A servo drives a pinion through a hole in a wall, and the pinion needs its own support so that the servo sees torque only. Your part holds the pin on which the pinion's bearings run.

Datum: the pinion's axis and the wall's inner face. The pin is 8 h8 x 26 and must end 2.2 mm above the wall. The pinion is 34 across; the screw heads on its end reach 16.2 up. The wall's hole is 35.5 wide. The mating gear, 54 across, has its axis at x 42.

The wall offers M4 screws at (−3, ±24.5) and holes for 3 mm dowels at (3.5, ±30). The teeth, centred 7.2 up, push with 700 N at stall, mostly along y. The mesh has only 0.15 mm of backlash, so the pin must stay put. Dry, indoors. 300 a year.

The pin's place decides the mesh, so I want its seat and the dowel holes cut in one set-up. That means milling, from 6061 flat bar.

The shape is a bridge 16 mm wide and 69 long over the pinion. The legs stand 39 mm apart, 2.5 mm clear of the pinion on each side and outside the wall's hole. The beam's underside is 17.2 mm up, 1 mm over the screw heads. At 16 mm of width it passes the gear with 7 mm to spare.

The beam is 13 mm thick and takes the pin 11 mm deep in a 7.95 mm bore, a press fit. Each leg is 15 mm long, room for an M4 thread 9 deep and a pressed dowel 6 deep. The 700 N bends each leg with up to about 350 x 17.2 = 6,000 N mm, some 10 MPa; the section is there for stiffness.

CAD program (CadQuery, mm):

```python
"""Pinion bridge. About the pinion's axis, with z = 0 on the wall's outer face. Its feet stand on the inner face, at z = -4.76, and the brief's "up" is -z here."""

import cadquery as cq

SHEET_THICK = 4.76
PINION_PIN_SUNK = 11
PINION_PIN_SEAT = 7.95
BRIDGE_W, BRIDGE_L, BRIDGE_SPAN, BRIDGE_UNDER, BRIDGE_END = 16, 69, 39, 22, 35
BRIDGE_SCREWS, BRIDGE_DOWELS, BRIDGE_THREAD = [(-3, y) for y in (-24.5, 24.5)], [(3.5, y) for y in (-30, 30)], 9
DOWEL = (3, 10)
DOWEL_SUNK = 6
TIGHT = 0.02  # the dowel holes are so much smaller than the dowels, which are pressed in


def turned(*points):
    """The solid of revolution about z of a profile of (diameter, z)."""
    profile = cq.Workplane("XZ").polyline([(d / 2, z) for d, z in points]).close()
    return profile.revolve(360, (0, 0, 0), (0, 1, 0)).val()


LEAD_CHAMFER = 0.3  # at the mouths of the pin's bore and the dowel holes


def tapped_hole(size, depth):
    """A blind thread, drawn at its major diameter, with the tap drill's run-out under it."""
    core = size - PITCH[size]
    return turned((0, 0.5), (size, 0.5), (size, -depth), (core, -depth), (core, -depth - 3 * PITCH[size]), (0, -depth - 3 * PITCH[size] - 0.3 * core))


def dowel_hole(d, depth):
    """The pin stops on the drill's cone."""
    return turned((0, 0), (d + 2 * LEAD_CHAMFER, 0), (d, -LEAD_CHAMFER), (d, -depth), (0, -depth - 0.3 * d))


PITCH = {2: 0.4, 2.5: 0.45, 3: 0.5, 4: 0.7, 5: 0.8, 6: 1, 8: 1.25}

mouth = (0, 0, -BRIDGE_UNDER)
feet = (0, 0, -SHEET_THICK)
dowel = dowel_hole(DOWEL[0] - TIGHT, DOWEL_SUNK)
screw = tapped_hole(4, BRIDGE_THREAD)

bridge = (
    cq.Workplane("XY", origin=feet)
    .rect(BRIDGE_W, BRIDGE_L)
    .extrude(-(BRIDGE_END - SHEET_THICK))
    .moveTo(0, 0)
    .rect(BRIDGE_W, BRIDGE_SPAN)
    .cutBlind(-(BRIDGE_UNDER - SHEET_THICK))
)
bridge = bridge.cut(cq.Workplane("XY", origin=mouth).circle(PINION_PIN_SEAT / 2).extrude(-PINION_PIN_SUNK))
bridge = bridge.edges(cq.selectors.NearestToPointSelector(mouth)).chamfer(LEAD_CHAMFER)
bridge = bridge.cut(cq.Workplane("XY", origin=feet).pushPoints(BRIDGE_DOWELS).eachpoint(lambda at: dowel.moved(at)))
bridge = bridge.cut(cq.Workplane("XY", origin=feet).pushPoints(BRIDGE_SCREWS).eachpoint(lambda at: screw.moved(at)))

result = bridge
```
